This piece keeps a stack of round pieces upright while a ram reaches in from above and takes them one by one. The pieces are 114 mm across and up to 115 mm high; the stack is at least 500 mm high.

Heights count from the top of the flange it stands on:
- Its aluminium base has a 125 mm flange and a plug 119.6 mm in diameter, 3 mm high. The stack rests on the plug. The two are joined for good.
- A deck sheet at 34 to 36 mm has a 130 mm hole on the same axis.
- The ram's tool is 110 mm across and goes down to the plug.
- The tallest carried pieces pass over at 562 mm.
- Neighbouring stacks stand at 155 mm pitch.

The base carries the weight; this piece sees only side knocks. Indoors, dry. Keep it light: one machine holds 36, so we need 1,080 a year.

A plain round tube guides the pieces on all sides and leaves the middle free for the ram. The bore is 120 mm: 3 mm of play round a piece, 5 mm round the tool, and a close fit on the plug.

With a 2.5 mm wall the outside is 125 mm. That matches the flange for welding, leaves 2.5 mm in the deck's hole for the weld bead, and leaves 30 mm between neighbours.

6063-T6 is sold as drawn or extruded tube and welds to the aluminium base. At 556 mm long it weighs 1.4 kg, where steel would weigh 4.2 kg. The length gives 553 mm of stack and stays 6 mm under the tallest passing pieces.

Both ends are faced square on a lathe. In the same job the mouth is opened to 123 mm over its top 4 mm, so pieces and tool find their way in. The foot's bore is trued to 120 mm over its lowest 4 mm: extruded tube can come 0.6 mm under size, and the plug has only 0.4 mm of play. It is anodised once the base is welded in.

CAD program (FreeCAD, mm):

```python
"""Stack tube. Faced square at both ends, with a lead-in at its mouth. It takes pieces up to 114 across and 115 high."""

import FreeCAD as App
import Part
from FreeCAD import Vector

STAND_FLOOR = 285
TUBE_D = 125
TUBE_WALL = 2.5
TUBE_TOP = 845
BASE_FLANGE = 4
TUBE_BORE = TUBE_D - 2 * TUBE_WALL
TUBE_L, MOUTH_D, MOUTH_L = TUBE_TOP - STAND_FLOOR - BASE_FLANGE, 123, 4


def turn(profile):
    """Revolves points (radius, z) about z."""
    points = [Vector(r, 0, z) for r, z in profile]
    face = Part.Face(Part.makePolygon(points + points[:1]))
    return face.revolve(Vector(0, 0, 0), Vector(0, 0, 1), 360)


TUBE_MOUTH = [(MOUTH_D / 2, TUBE_L), (TUBE_BORE / 2, TUBE_L - MOUTH_L)]

tube = turn([(TUBE_BORE / 2, 0), (TUBE_D / 2, 0), (TUBE_D / 2, TUBE_L), *TUBE_MOUTH])

result = tube
Part.show(result)
```
